Half of an oil-filled gear case, this part supports the shoulder of a welding robot and stops its lower arm. Take the shoulder axis as datum, with depth measured outward from the arm's middle plane. The output shaft has a 110 mm bearing cup at depths 104 to 124 and a 100 mm seal at 90 to 100; its 198 mm wheel runs at 131 to 161. A pinion shaft lies 78 mm behind and 78 mm below, in a 47 mm bush at depths 111 to 130, and the cover joins at 164. The frame's top is 230 mm below the axis, with M12 screws 130, 82 and 47 mm behind it at depths of about 142. A 16 mm spring pin, 100 mm above the axis, takes 1.4 kN at depth 110. Dampers on the arm, centred at radius 104 and depth 72, must be stopped 71° either side of upright against 12.5 kN. A clamp for the motor's leads takes one M5 screw in the rear edge, 234 mm behind and 113 mm below the axis at depth 148. Yearly need: 1,200.

Bearing seats, foot and stop must hold their places under shock, so I make them one iron sand casting. One core forms the gear room, and four sides are milled.

The outline is a pear drawn round the large wheel and the first gear stage. Its rim is 15 mm thick at the joint, with eleven M8 screws and two dowels for the cover. The bush's seat is 0.2 mm off the nominal pinion centre, square to the line between the shafts, so turning an eccentric bush adjusts the mesh.

The stop is a wedge cast over the pinion boss, where the wall is already deep. Its two flanks meet the dampers face on. The force acts 29 mm from the boss: 12.5 kN × 29 mm gives about 45 MPa at the wedge's root. A cross rib stiffens the wall on both sides of it, but as drawn it ends 6 mm short of the case's side walls, where the wall is only 7 mm thick. It must be made 12 mm longer at each end, to carry the stop's load into them.

A local boss supports the spring pin. The lowest boss is tapped M16 × 1.5 for draining, and the top takes an M10 screw for a lifting lug.

The part in CadQuery (millimetres):

```python
"""Left gear housing."""

import math
import cadquery as cq

PLATE = 20
SHOULDER_X, SHOULDER_Z = 150, PLATE + 475
SWAY = 70
OVERRUN = 1  # degrees past the lower arm's range at which its stop touches
DRAFT = 1.2
STOCK = 3
LEAD_IN = 0.5
PRESS = 0.03
SNUG = 0.01
PITCH = {3: 0.5, 4: 0.7, 5: 0.8, 6: 1, 8: 1.25, 10: 1.5, 12: 1.75, 16: 2}
CAGE_BORE, CAGE_ROOM = 37, 3  # free behind the cup of a 32004
DAMPER_LENGTH = 40
DAMPER_HEIGHT = 18
CENTRE = ((0, 0),)


def polar(r, angle, about=(0, 0)):
    return about[0] + r * math.cos(math.radians(angle)), about[1] + r * math.sin(math.radians(angle))


def both_y(*points):
    return [(x, side * y, *rest) for x, y, *rest in points for side in (1, -1)]


def both_x(*points):
    return [(side * x, y, *rest) for x, y, *rest in points for side in (1, -1)]


def laid(points, about, angle=0):
    """A pattern turned by angle and moved to about."""
    return [(*polar(y, angle + 90, polar(x, angle, about)), *rest) for x, y, *rest in points]


def corners(x0, x1, y0, y1, r):
    return [(x, y, r) for x in (x0 + r, x1 - r) for y in (y0 + r, y1 - r)]


def centres(stage):
    return stage[0] * (stage[1] + stage[2]) / 2


MAIN_LAST = (2, 12, 98, 0.4)
ECCENTRIC = 0.2
MAIN_BUSH = (47, 42, 19)
FRAME_TOP = 265
FOOT_SCREWS, FOOT_DOWELS = [(20, 142), (68, 142), (103, 140)], [(44, 131), (86, 153)]
PEAR_ANGLE = 225
PINION_AT = (centres(MAIN_LAST), 0)
PEAR = [(0, 0, 138), *both_y((222, 62, 36))]
WALL_IN = 121
GEAR_FLOOR = 128
SPLIT = 164
COVER_SCREWS = [*(polar(122, a) for a in (90, 135, 180, 225, 270)), *both_y((74, 110), (158, 95), (226, 79))]
COVER_DOWELS = both_y(polar(126, 106))
PINION_SHAFT = [(20 + SNUG, 111, 126), (20.4, 126, SPLIT), (20 + PRESS, SPLIT, 186), (20 + SNUG, 186, 201)]
HOUSING_FOOT = corners(5 - SHOULDER_X, 120 - SHOULDER_X, FRAME_TOP - STOCK - SHOULDER_Z, -150, 6)
SOLE = cq.Plane((-SHOULDER_X, FRAME_TOP - SHOULDER_Z, 0), (1, 0, 0), (0, -1, 0))
SPRING_ANCHOR, SEAL_BOSS, PINION_BOSS, LUG_SCREW = (0, 100), 88, 101, (0, 152)
ANCHOR_BOSS, SUMP = 116, (-108, -199)
LEAD_FACE, LEAD_CLAMP = -234, (-113, 148)  # where the motor's leads pass the housing's rim
SHOE_Z = (-4, 28)
SHOE_Y = 72
STOP_WEDGE = both_y(*laid([(x, SHOE_Z[0] - DAMPER_HEIGHT - 3, 3.9) for x in (99, 138)], (0, 0), 90 - SWAY - OVERRUN))
STOP_RIB = both_y((PINION_AT[0], 90, 7))
PINION_SEATS = {hand: (PINION_AT[0], hand * ECCENTRIC) for hand in (1, -1)}


def hull(circles, grow=0):
    """The outline of a band drawn tight round circles (x, y, r)."""
    farthest = [max(circles, key=lambda c: c[0] * math.cos(a) + c[1] * math.sin(a) + c[2]) for a in (math.radians(k + 0.5) for k in range(360))]
    touched = [c for k, c in enumerate(farthest) if c != farthest[k - 1]]
    pairs = zip(touched, touched[1:] + touched[:1])
    normals = [math.degrees(math.atan2(b[1] - a[1], b[0] - a[0]) - math.acos((a[2] - b[2]) / math.dist(a[:2], b[:2]))) for a, b in pairs]
    outline = cq.Workplane("XY")
    for k, circle in enumerate(touched):
        start, sweep = normals[k - 1], (normals[k] - normals[k - 1]) % 360
        first, middle, last = (polar(circle[2] + grow, start + sweep * t, circle) for t in (0, 0.5, 1))
        outline = outline.lineTo(*first) if k else outline.moveTo(*first)
        outline = outline.threePointArc(middle, last)
    return outline.close()


def cast(outline, z0, z1, edge=0, draft=DRAFT):
    """A cast body that narrows from z0 to z1, where its edge is rounded."""
    body = outline.extrude(abs(z1 - z0), taper=draft)
    if edge:
        body = body.edges(">Z").fillet(edge)
    if z1 < z0:
        body = body.mirror("XY")
    return body.translate((0, 0, z0))


def lump(circles, z0, z1, edge=0, grow=0, draft=DRAFT):
    return cast(hull(circles, grow), z0, z1, edge, draft)


def bosses(r, z0, z1, at, edge=0, draft=2):
    return cast(cq.Workplane("XY").pushPoints(at).circle(r), z0, z1, edge, draft)


def bore(d, z0, z1, at=CENTRE, plane="XY"):
    return cq.Workplane(plane).workplane(offset=z0).pushPoints(at).circle(d / 2).extrude(z1 - z0)


def seat(d, z0, z1, at=CENTRE):
    """A fitted bore with a lead-in at its mouth, z0."""
    tool = bore(d, z0, z1, at)
    inward = cq.Vector(0, 0, math.copysign(1, z1 - z0))
    for x, y in at:
        tool = tool.union(cq.Workplane(obj=cq.Solid.makeCone(d / 2 + LEAD_IN, d / 2 - LEAD_IN, 2 * LEAD_IN, cq.Vector(x, y, z0), inward)))
    return tool


def tap(d, z0, z1, at=CENTRE, plane="XY", pitch=None):
    """A blind thread from z0 to z1, drilled two pitches deeper."""
    pitch = pitch or PITCH[d]
    return bore(d, z0, z1, at, plane).union(bore(d - pitch, z1, z1 + math.copysign(2 * pitch, z1 - z0), at, plane))


def blend(body, z, radius):
    """Fillets the roots of the bosses that stand free on the cast face at z."""
    floors = body.faces("|Z").filter(lambda f: abs(f.Center().z - z) < 0.01).vals()
    return body.newObject([e for f in floors for root in f.innerWires() for e in root.Edges()]).fillet(radius)


def gear_room(z0, z1):
    """The room for the gears in a shoulder housing or cover, between the screw bosses."""
    room = lump(PEAR, z0, z1, 4, grow=-15, draft=2)
    return room.cut(bosses(11, z1 + math.copysign(1, z1 - z0), z0, COVER_SCREWS + COVER_DOWELS))


def gear_housing_casting():
    top = SPLIT + STOCK
    pinion_at = laid([PINION_AT], (0, 0), PEAR_ANGLE)
    housing = (
        lump(laid(PEAR, (0, 0), PEAR_ANGLE), top, WALL_IN, 9)
        .union(bosses(66, WALL_IN + 1, SEAL_BOSS, CENTRE, 4))
        .union(bosses(31, WALL_IN + 1, PINION_BOSS, pinion_at, 4))
        .union(bosses(15, WALL_IN + 1, ANCHOR_BOSS - STOCK, [SPRING_ANCHOR, SUMP]))
    )
    return (
        blend(housing, WALL_IN, 3)
        .cut(gear_room(top, GEAR_FLOOR).rotate((0, 0, 0), (0, 0, 1), PEAR_ANGLE))
        .union(lump([(x, min(y, -185), r) for x, y, r in HOUSING_FOOT], top, WALL_IN + 1, 3))
        .union(lump([(*LUG_SCREW, 15), *both_x((20, 131, 4))], top, 144, 2))
    )


def make_right_gear_housing():
    pinion_at = laid([PINION_SEATS[1]], (0, 0), PEAR_ANGLE)
    machined = cq.Workplane("XY", origin=(0, FRAME_TOP - SHOULDER_Z, 0)).box(1000, 1000, SPLIT, centered=(True, False, False))
    return (
        gear_housing_casting()
        .intersect(machined)
        .cut(seat(110, GEAR_FLOOR, 104))
        .cut(bore(103, 104, 100))
        .cut(seat(100, SEAL_BOSS, 100))
        .cut(seat(MAIN_BUSH[0], GEAR_FLOOR, PINION_SHAFT[0][1], pinion_at))
        .cut(bore(CAGE_BORE, GEAR_FLOOR, PINION_SHAFT[0][1] - CAGE_ROOM, pinion_at))
        .cut(tap(8, SPLIT, SPLIT - 15, laid(COVER_SCREWS, (0, 0), PEAR_ANGLE)))
        .cut(bore(8, SPLIT, SPLIT - 13, laid(COVER_DOWELS, (0, 0), PEAR_ANGLE)))
        .cut(bore(10, SPLIT, 140, [LUG_SCREW]))
        .cut(bore(34, ANCHOR_BOSS - 5, ANCHOR_BOSS, [SPRING_ANCHOR, SUMP]))
        .cut(tap(16, ANCHOR_BOSS, ANCHOR_BOSS + 14, [SUMP], pitch=1.5))
        .cut(bore(9, ANCHOR_BOSS, SPLIT, [SUMP]))
        .cut(bore(18, LEAD_FACE - 5, LEAD_FACE, [LEAD_CLAMP], "YZ"))
        .cut(tap(5, LEAD_FACE, LEAD_FACE + 8.5, [LEAD_CLAMP], "YZ"))
        .cut(seat(16, ANCHOR_BOSS, GEAR_FLOOR, [SPRING_ANCHOR]))
        .cut(tap(12, 0, -22, FOOT_SCREWS, SOLE))
        .cut(bore(8, 0, -13, FOOT_DOWELS, SOLE))
    )


def stop_wedge():
    """The lower arm's stop on the left housing's pinion boss, with a rib that ends just short of both rims."""
    wedge, rib = (laid(outline, (0, 0), 180 - PEAR_ANGLE) for outline in (STOP_WEDGE, STOP_RIB))
    return lump(wedge, WALL_IN + 1, SHOE_Y - DAMPER_LENGTH / 2, 2).union(lump(rib, WALL_IN + 1, PINION_BOSS - 1, 2))


def make_left_gear_housing():
    stop = stop_wedge().cut(bore(50, PINION_BOSS + 4, SPLIT, laid([PINION_AT], (0, 0), 180 - PEAR_ANGLE)))
    return make_right_gear_housing().mirror("YZ").union(stop)


result = make_left_gear_housing()
```
